- Four of these hold a pocket knife together, and three of them serve as pivots for its folding tools. The fourth anchors the back springs.
- Each passes through a stack 12.25 mm thick, in holes of 2.5 mm. The outer plates are 0.61 mm stainless.
- The tools must turn on it without shake, and the stack must never open up.
- Room at each end, under a cover: 3.8 mm across, 0.95 mm high at the middle and 0.4 mm at the edge.
- Worst load: 400 N across the pin from a tool 1.84 mm thick, carried by a 0.61 mm plate on one side and a 0.46 mm plate on the other. The plates' faces take the tool's tilt.
- It goes in from one side, before the tools are laid on.
- Moist pockets; a film of oil.
- 1,200,000 a year.

At over a million a year, with one end to be closed after the tools are in, this is a cold-headed rivet. Brass C260 spreads easily when the second head is formed, without forcing the stack, and it runs well against steel.

The shank is 2.42 mm, which leaves 0.08 mm in the holes for turning. Under 400 N, double shear is 400 / (2 × 4.6) = 43 MPa. Bending is about 200 N × 0.76 mm / 1.39 mm³ = 109 MPa, which drawn wire bears.

Both heads are 3.6 mm across, so they overlap the hole by 0.55 mm all round and still fit the 3.8 mm allowed. They are low domes, 0.75 mm high with a rim of 0.26 mm, because the cover comes down toward the edge. The length between the heads is the stack's own 12.25 mm. That is the pin as riveted: it goes in with one head, and its shank then stands about 1.2 mm out of the stack to form the other (5.2 mm³ / 4.6 mm² = 1.13 mm, and a little to fill the hole). The riveting stroke sets the final running play.

CAD program (CadQuery, mm):

```python
"""Pin, as riveted. It goes in with only the head below z = 0; the other is formed from a longer shank."""

import math

import cadquery as cq

THICK = 1.9
THIN = 1.52
LINER_T = 0.61
DIVIDER_T = 0.46
LUG_T = 0.91
SHELL_H = 4.1
Z_BLADE = SHELL_H
Z_SAW = Z_BLADE + THICK + DIVIDER_T
Z_SCALER = Z_SAW + THIN + LUG_T
Z_SCISSORS = Z_SCALER + THIN + DIVIDER_T
Z_OPENERS = Z_SCISSORS + THICK + DIVIDER_T
Z_TOP = Z_OPENERS + THICK
GRIP = Z_TOP - Z_BLADE + 2 * LINER_T
PIN_D = 2.42
PIN_HEAD_D = 3.6
PIN_HEAD_H = 0.75
RIVET_RIM = 0.35  # the share of a head's height that its rim has
d = PIN_D
grip = GRIP
head_d = PIN_HEAD_D
head_h = PIN_HEAD_H

rim = RIVET_RIM * head_h
dome_h = head_h - rim
dome_r = ((head_d / 2) ** 2 + dome_h**2) / (2 * dome_h)
drop = dome_r - math.sqrt(dome_r**2 - (head_d / 4) ** 2)  # dome's fall at half the head's radius

result = (
    cq.Workplane("XZ")
    .moveTo(0, -head_h)
    .threePointArc((head_d / 4, -head_h + drop), (head_d / 2, -rim))
    .lineTo(head_d / 2, 0)
    .lineTo(d / 2, 0)
    .lineTo(d / 2, grip)
    .lineTo(head_d / 2, grip)
    .lineTo(head_d / 2, grip + rim)
    .threePointArc((head_d / 4, grip + head_h - drop), (0, grip + head_h))
    .close()
    .revolve(360, (0, 0, 0), (0, 1, 0))
)
```
